- Forms the recess in a machine's rear hood where the operator's panel sits, and holds the plastic hood skin.
- Datum: the recess's floor, the centreline, and the steel wall in front that carries this part.
- The skin's inner face is 250 mm behind the wall. Its opening is ±326 wide and starts at floor level.
- The skin is held by four M6 screws at ±110 and ±280, 26 below the floor.
- The roof's rim is 252 above the floor.
- Under the floor is a fuel filler cap, 62 across, 240 right of centre and 77 behind the wall, its top 34 below the floor. It must be reached by hand.
- Above it a radio receiver, 100 wide and 225 right of centre, hangs on the wall. It reaches 50 behind the wall, its plug 62, and its underside is 25 above the floor.
- A niche for a stop button hangs under the floor at the centre.
- Rain, and an operator leaning on it.
- 40 a year.

It is a tray of 3.04 mm S235, laser-cut, folded and welded to the wall. The sides stand 656 apart inside, 2 mm clear of the skin's opening on each side. They rise 272 above the floor, which takes them 20 past the roof's rim. As deep webs they also carry an operator's weight back to the wall, so the floor can stay thin.

At the rear a lip turns down 42 mm against the skin. Its four 8 mm holes take M6 weld nuts, as the space behind is closed once the skin is on. The lip stops 14 short of each side, clear of the folds there.

The filler opening is 137 x 120 with 25 mm corners. It leaves at least 25 mm round the cap for fingers. At the front that room lies under the radio receiver, so the hand goes in from the rear, where 49 mm are free. The rest of the floor is closed, and the niche is welded to its underside.

The model, in OpenSCAD:

```openscad
/*
Console. The recess in the cowl, which is the hood's rear skin: a floor with an opening over the fuel filler, two sides, and a lip that the cowl is screwed to.

X points forward, Y to the left, Z up. The wall's face is at x = 5, the centreline at y = 0 and the floor's top at z = 1040.
*/

$fn = 96;
eps = 0.01;

T3 = 3.04;
BEND_R = 4;
WELD_NUT = [11, 5, 8];  // M6, DIN 929: across flats, height, hole in the sheet
SKIN_T = 5;
COWL_STEP = 6;
TAIL_X = -256;
ROOF_RIM = 1292;
RECESS_Y = 328;
RECESS_Z = 1040;
COWL_SCREWS = [for (y = [-280, -110, 110, 280]) [y, 1014]];
WALL_X = 5;
TANK = [620, 300, 147];
FILLER_Y = -240;

COWL_IN = TAIL_X + COWL_STEP + SKIN_T;

rear = COWL_IN + BEND_R + T3 + 2;
floor_z = RECESS_Z - T3;

// A rectangle between two pairs of coordinates.
module span(xs, ys, radius = 0) {
    translate([xs[0] + radius, ys[0] + radius])
        offset(r = radius)
            square([xs[1] - xs[0] - 2 * radius, ys[1] - ys[0] - 2 * radius]);
}

// The area inside one skin of the floor and sides, r from the bends' centres.
module trough(r, over = 0) {
    y = RECESS_Y - BEND_R;
    z = RECESS_Z + BEND_R;
    hull() {
        for (side = [-1, 1])
            translate([side * y, z]) circle(r);
        translate([-y - r, z])
            square([2 * (y + r), ROOF_RIM + 20 + over - z]);
    }
}

// The area inside one skin of the lip, r from the bend's centre.
module lip(r, over = 0) {
    x = COWL_IN + T3 + BEND_R;
    z = floor_z - BEND_R;
    front = rear + 10 + over;
    bottom = RECESS_Z - 42 - over;
    hull() {
        translate([x, z]) circle(r);
        translate([x - r, bottom]) square([front - x + r, z - bottom]);
        translate([x, bottom]) square([front - x, z + r - bottom]);
    }
}

difference() {
    union() {
        // floor and sides
        translate([rear, 0, 0])
            rotate([90, 0, 90])
                linear_extrude(WALL_X - rear)
                    difference() {
                        trough(BEND_R + T3);
                        trough(BEND_R, 1);
                    }

        // lip
        rotate([90, 0, 0])
            linear_extrude(2 * (RECESS_Y - 14), center = true)
                difference() {
                    lip(BEND_R + T3);
                    lip(BEND_R, 1);
                }
    }

    // cowl screws
    for (s = COWL_SCREWS)
        translate([COWL_IN - eps, s[0], s[1]])
            rotate([0, 90, 0])
                cylinder(d = WELD_NUT[2], h = T3 + 2 * eps);

    // opening over the fuel filler
    translate([0, 0, floor_z - eps])
        linear_extrude(T3 + 2 * eps)
            span([WALL_X - TANK[2] - 10, WALL_X - 20], [FILLER_Y - 60, FILLER_Y + 60], 25);
}
```
